Two identical guides carry the reciprocating rod of a helium refrigerator's cold head, one at each end of its aluminium crankcase.

- Rod: hardened steel, ground to 7.93 mm; 25 mm stroke, 72 cycles a minute, 15,000 hours.
- Seat: a 12.00 mm hole. Datum is the shoulder at its outer end, where it widens to 14 mm (upper) or 15 mm (lower). The two shoulders are 132 mm apart.
- Inward of the datum, 21 mm is free before the moving yoke; outward, 3 mm at the lower end.
- At the upper end a rod seal, 14 x 8 x 4 mm, needs a flat support 2 mm outward of the datum. Gas presses it inward with up to 17 bar.
- The crank's 150 N acts up to 12.5 mm beside the rod's axis.
- Dry helium that goes on to cold parts: no oil or grease.
- 800 a year.

The rod has to run dry for 15,000 hours, so I turn the guide from bearing-grade PEEK, filled with carbon, graphite and PTFE.

A body 20 mm long stays clear of the yoke. The guides' centres are then 112 mm apart, and the side load is 150 × 12.5 / 112 = 17 N. Spread over 8 × 20 mm, that is only 0.1 MPa.

Wear is the weak spot. In 15,000 hours the rod slides 3,240 km, and at 0.1 MPa a usual rate for such PEEK, about 10⁻⁶ mm³ per newton and metre, takes some 0.3 mm off one side of the bore. That is over four times the play, and the rod seal would have to follow it. So I order only a grade whose maker can show at most 0.3 × 10⁻⁶ against hardened steel in dry helium, which keeps the wear to 0.1 mm. The play still grows from 0.07 to 0.17 mm over the life, and the rod seal has to follow that.

The outside is 12.05 mm for a press fit in the 12.00 mm hole. Pressing closes the bore, so I ream it to 8.05 mm; it ends near 8.00 and gives the 7.93 mm rod 0.07 mm of play. Outside and bore come from one chucking, which keeps them concentric.

A 13.8 mm flange, 2 mm thick, stops the bush at the shoulder and carries the seal. Gas loads the seal with 104 mm² × 1.7 MPa = 177 N. The flange passes this to 36 mm² of shoulder at 4.9 MPa, so the press fit need not hold it. The leading end is chamfered 0.4 mm.

CAD program (OpenSCAD, mm):

```openscad
// Bush. Pressed in as far as its flange, which in the upper guide also carries the rod seal's heel.
// z = 0 is the shoulder and z runs inward: the lower guide stands as drawn, the upper one upside down.
// Bearing-grade PEEK with carbon, graphite and PTFE; wear on hardened steel in dry helium at most 0.3e-6 mm3/Nm.

$fn = 96;

ROD_D = 8;
BUSH_D = 12;
BUSH_L = 20;
GLAND_D = 14;
GLAND_DEPTH = 6;
ROD_SEAL_H = 4;
BUSH_FIT = BUSH_D + 0.05;
BUSH_BORE = ROD_D + 0.05;  // the bore closes to ROD_D when the bush is pressed in
BUSH_FLANGE = ROD_SEAL_H - GLAND_DEPTH;
FLANGE_D = GLAND_D - 0.2;
CHAMFER = 0.4;

module bush() {
    rotate_extrude()
        polygon([
            // outside
            [FLANGE_D / 2, BUSH_FLANGE],
            [FLANGE_D / 2, 0],
            [BUSH_FIT / 2, 0],
            [BUSH_FIT / 2, BUSH_L - CHAMFER],
            [BUSH_FIT / 2 - CHAMFER, BUSH_L],
            // bore
            [BUSH_BORE / 2 + CHAMFER, BUSH_L],
            [BUSH_BORE / 2, BUSH_L - CHAMFER],
            [BUSH_BORE / 2, BUSH_FLANGE]
        ]);
}

bush();
```
